Visitors see this cover first: the front half of an indoor robot's lower body, knocked by shoes and bags. Heights are from the floor, y backwards from the axle. It runs from a round base edge of about 282 mm radius at 133 up to a torso 236 mm wide and 132 mm deep in front at 830, and meets the rear cover at y = 0. That base edge lies below it only for the first 25 mm or so forward of y = 0; the rest hangs over an open lidar slot, from 100 to 133, whose 3 mm roof, of 277 mm radius, stands inside this cover. Frame faces for hidden fixings stand at x, y, height (±108, −214, 214), (±94, −165, 569) and (±58, −122, 754). Bosses 25 mm long, bonded inside this cover, meet them. Behind it sit a 112 mm loudspeaker at 594, a pair of 16 mm ultrasonic heads 25 apart at 460, and two stair sensors whose beams cross the wall near 715, within 35 mm of the middle. 500 a year.

The piece is almost 700 mm tall and nearly 570 wide. At 500 a year I vacuum form it in ABS with a 3 mm wall, then rout, drill and paint it. It draws off the tool forwards, so the side edges have 2 degrees of draft.

The shape is a bell that narrows quickly above the base and stays clear of all six frame faces. Its curve in both directions stiffens the thin wall. It stops 0.6 mm above the base's edge, clear of the lidar slot, and 0.3 mm short of the middle plane to leave half of the side seam.

The loudspeaker gets 156 holes of 3.5 mm in rings 8 mm apart, 115 mm across, which covers its rim and keeps fingers out. A 56 × 28 mm slot takes the ultrasonic pair. The stair beams leave through one window, 84 × 30 mm. No screw hole pierces the front.

CAD program (FreeCAD, mm):

```python
"""Skirt front."""

import math
import FreeCAD as App
import Part
from FreeCAD import Vector

WALL = 3
SEAM = 0.6
HEM_Z = 133
WAIST_Z = 830
BASE_R = 293
STAIR_WINDOW = (84, 30)
STAIR_WINDOW_Z = 715
SKIRT = [(118, 289, 290, 290, 2.08), (180, 269, 274, 268, 2.1), (230, 251, 261, 247, 2.13), (300, 230, 246, 222, 2.2), (380, 213, 235, 200, 2.3), (450, 200, 226, 184, 2.4),
         (530, 187, 217, 167, 2.5), (600, 175, 208, 153, 2.55), (670, 158, 191, 138, 2.55), (750, 135, 161, 119, 2.5), (830, 118, 132, 100, 2.5), (845, 116, 128, 98, 2.5)]
GRILLE_Z, GRILLE_PITCH, GRILLE_HOLE, GRILLE_RINGS = 594, 8, 3.5, (1, 6, 12, 18, 23, 28, 32, 36)
SONAR_Z = 460
SONAR_W = 56
SONAR_H = 28


def sin(angle):
    return math.sin(math.radians(angle))


def cos(angle):
    return math.cos(math.radians(angle))


def tan(angle):
    return math.tan(math.radians(angle))


def circle_of(pcd, count, start=0):
    return [(pcd / 2 * cos(start + 360 * k / count), pcd / 2 * sin(start + 360 * k / count)) for k in range(count)]


def rings_of(counts, pitch, height):
    return [(x, height + z) for k, count in enumerate(counts) for x, z in circle_of(2 * k * pitch, count, 90)]


def blend(rows, x):
    """The row at x, on curves that pass through the given rows and never overshoot them."""
    k = min(max(sum(r[0] <= x for r in rows) - 1, 0), len(rows) - 2)
    near = [min(max(i, 0), len(rows) - 2) for i in (k - 1, k, k + 1)]
    rates = [[(v - u) / (rows[i + 1][0] - rows[i][0]) for u, v in zip(rows[i], rows[i + 1])] for i in near]
    slopes = [[2 * p * q / (p + q) if p * q > 0 else 0 for p, q in zip(a, b)] for a, b in zip(rates, rates[1:])]
    h = rows[k + 1][0] - rows[k][0]
    t = (x - rows[k][0]) / h
    return [(1 + 2 * t) * (1 - t) ** 2 * a + t * (1 - t) ** 2 * h * p + t * t * (3 - 2 * t) * b + t * t * (t - 1) * h * q for a, b, p, q in zip(rows[k], rows[k + 1], *slopes)][1:]


def trunk_point(rows, side, z, angle, wall=0, level=False):
    """A point of the skirt or torso, front (side -1) or back (1), with 2 degrees of draft at the seam; with wall, of its inside."""

    def outer(z, angle):
        half, front, back, full = blend(rows, z)
        deep, full = (back, 2.08) if side > 0 else (front, full)
        r = (abs(cos(angle)) ** full + max(sin(angle), 0) ** full) ** (-1 / full)
        y = deep * r * sin(angle)
        return Vector((half - y * tan(2)) * r * cos(angle), side * y, z)

    out = (outer(z, angle + 2) - outer(z, angle - 2)).cross(outer(z + 2, angle) - outer(z - 2, angle))
    out.normalize()
    out = out * side
    if level:
        out = Vector(out.x, out.y, 0) * (1 / (1 - out.z**2))
    return outer(z, angle) - out * wall


def trunk(rows, side, wall=0, count=27):
    """Half of the skirt or torso as a solid that runs on past its seam and its ends."""
    low, high, sections = rows[0][0] - wall / 3, rows[-1][0] + wall / 3, []
    for i in range(count):
        t = i / (count - 1)
        points = [trunk_point(rows, side, low + (high - low) * (1.3 * t - 0.3 * t**3), 90 + (k - 13) * (7.5 + wall / 30), wall, i in (0, count - 1)) for k in range(27)]
        curve = Part.BSplineCurve()
        curve.interpolate(Points=points, Parameters=[float(k) for k in range(27)])
        sections.append(Part.Wire([curve.toShape(), Part.makeLine(points[-1], points[0])]))
    return Part.makeLoft(sections, True, False, False, 8)


def sonar_window():
    r, a = SONAR_H / 2, (SONAR_W - SONAR_H) / 2
    low, high = SONAR_Z - r, SONAR_Z + r
    outline = [
        Part.LineSegment(Vector(-a, 0, low), Vector(a, 0, low)),
        Part.Arc(Vector(a, 0, low), Vector(a + r, 0, SONAR_Z), Vector(a, 0, high)),
        Part.LineSegment(Vector(a, 0, high), Vector(-a, 0, high)),
        Part.Arc(Vector(-a, 0, high), Vector(-a - r, 0, SONAR_Z), Vector(-a, 0, low)),
    ]
    return Part.Face(Part.Wire([c.toShape() for c in outline])).extrude(Vector(0, -BASE_R, 0))


def stair_window():
    width, height = STAIR_WINDOW
    window = Part.makeBox(width, BASE_R, height, Vector(-width / 2, -BASE_R, STAIR_WINDOW_Z - height / 2))
    return window.makeFillet(8, [e for e in window.Edges if e.BoundBox.YLength > BASE_R / 2])


def half_cover(side, low, high):
    half = Part.makeBox(800, 400, high - low, Vector(-400, side * (200 + SEAM / 2) - 200, low))
    return half.common(trunk(SKIRT, side)).cut(trunk(SKIRT, side, WALL))


skirt = half_cover(-1, HEM_Z + SEAM, WAIST_Z)
holes = [sonar_window(), stair_window()]
for x, z in rings_of(GRILLE_RINGS, GRILLE_PITCH, GRILLE_Z):
    holes.append(Part.makeCylinder(GRILLE_HOLE / 2, BASE_R, Vector(x, 0, z), Vector(0, -1, 0)))

result = skirt.cut(holes)
Part.show(result)
```
